Two of these air-driven pistons, on opposite sides of a pinion, turn a gripper head by half a turn.

- Cylinder: 25 mm bore, 146 mm long between end caps, open in the middle to a pinion cavity up to 37 mm across.
- Pinion: 20 teeth, module 1.5, 20° pressure angle, 18 mm wide, at mid-length of the cylinder; its axis crosses at 24.5 mm from the bore's axis.
- Stroke: 47.1 mm, centred, plus 0.8 mm at each end for adjustment.
- Air acts on either end, 6 bar, at most 8. The cavity stays unpressurised.
- M6 back-up screws may meet one end face, 10 mm off the axis.
- No seal may run over the cavity's edge in service.
- 1.2 million swings; 400 pieces a year.

The length comes from the bore: 96 mm plus 47.1 mm of stroke leaves about 1.4 mm at each end of the bore, enough for the adjustment. The seals sit 44.5 mm from the middle. At full stroke their centres are still 20.9 mm from the pinion's centre line, clear of the cavity's 18.5 mm radius. Wear bands just inside them carry the piston, so the steel, at 24.7 mm, doesn't touch the bore.

It is turned from 42CrMo4, quenched and tempered. The teeth aren't induction hardened, as that would go through most or all of the thin wall between their roots and the hollow. They don't need it: at 8 bar the piston pushes with 393 N, which presses the flanks together with about 500 MPa, and this steel bears about 700. The pitch line lies 24.5 − 15 = 9.5 mm off the axis. A flat 72 mm long is milled at 11 mm, and 15 tooth gaps are cut into it.

A 12 mm hole from each end takes out moving mass. It leaves 1.6 mm under the tooth roots, a solid web in the middle, and a ring at the end for the back-up screw to meet.

The model, in CadQuery:

```python
"""Rack piston."""

import math
import cadquery as cq

SIDES = (-1, 1)  # the piston's upper end (-z) and lower end (+z)
POINT = 140
LEAD = 0.5  # chamfer at the piston's ends
PISTON_GLAND_W = 2.6
PISTON_GLAND_DEEP = 1.7
BORE_D = 25
BORE_Y = 24.5
MODULE, TEETH, PRESSURE_ANGLE, BACKLASH = 1.5, 20, 20, 0.08
PITCH_R = MODULE * TEETH / 2
RACK_L, RACK_D, RACK_FLAT, RACK_GAPS = 96, 24.7, 72, 15
RACK_SEAL, RACK_BAND, BAND_W, BAND_T = 44.5, 39.5, 4, 1.5  # so far apart that neither seal has to cross the pinion cavity
RACK_HOLLOW = (12, 42)


def groove(d0, d1, z, width):
    """A ring groove between two diameters, centred at z."""
    return cq.Workplane("XY", origin=(0, 0, z - width / 2)).circle(d1 / 2).circle(d0 / 2).extrude(width)


def hollow(d, depth, end):
    """A drilled hollow that runs inwards from one end of the piston."""
    tip = d / 2 / math.tan(math.radians(POINT / 2))
    mouth, floor = RACK_L / 2, RACK_L / 2 - depth
    outline = [(0, end * mouth), (d / 2, end * mouth), (d / 2, end * floor), (0, end * (floor - tip))]
    return cq.Workplane("XZ").polyline(outline).close().revolve(360, (0, 0), (0, 1))


RACK_PITCH_LINE = BORE_Y - PITCH_R
RACK_GROOVES = [(BORE_D - 2 * PISTON_GLAND_DEEP, RACK_SEAL, PISTON_GLAND_W), (BORE_D - 2 * BAND_T, RACK_BAND, BAND_W + 0.2)]

rack = cq.Workplane("XY").circle(RACK_D / 2).extrude(RACK_L / 2, both=True).faces("<Z or >Z").edges().chamfer(LEAD)
for d, z, width in RACK_GROOVES:
    for end in SIDES:
        rack = rack.cut(groove(d, BORE_D, end * z, width))

rack = rack.cut(
    cq.Workplane("XY", origin=(RACK_PITCH_LINE + MODULE, 0, 0)).box(RACK_D, RACK_D, RACK_FLAT, centered=(False, True, True))
)

half_gap, flank = math.pi * MODULE / 4 + BACKLASH / 2, math.tan(math.radians(PRESSURE_ANGLE))
gap = [(RACK_PITCH_LINE + h, side * (half_gap + h * flank)) for h, side in ((-1.25 * MODULE, -1), (MODULE, -1), (MODULE, 1), (-1.25 * MODULE, 1))]
gaps = cq.Sketch().rarray(1, math.pi * MODULE, 1, RACK_GAPS).polygon([*gap, gap[0]])
rack = rack.cut(cq.Workplane("XZ").placeSketch(gaps).extrude(RACK_D / 2, both=True))

for end in SIDES:
    rack = rack.cut(hollow(*RACK_HOLLOW, end))

result = rack
```
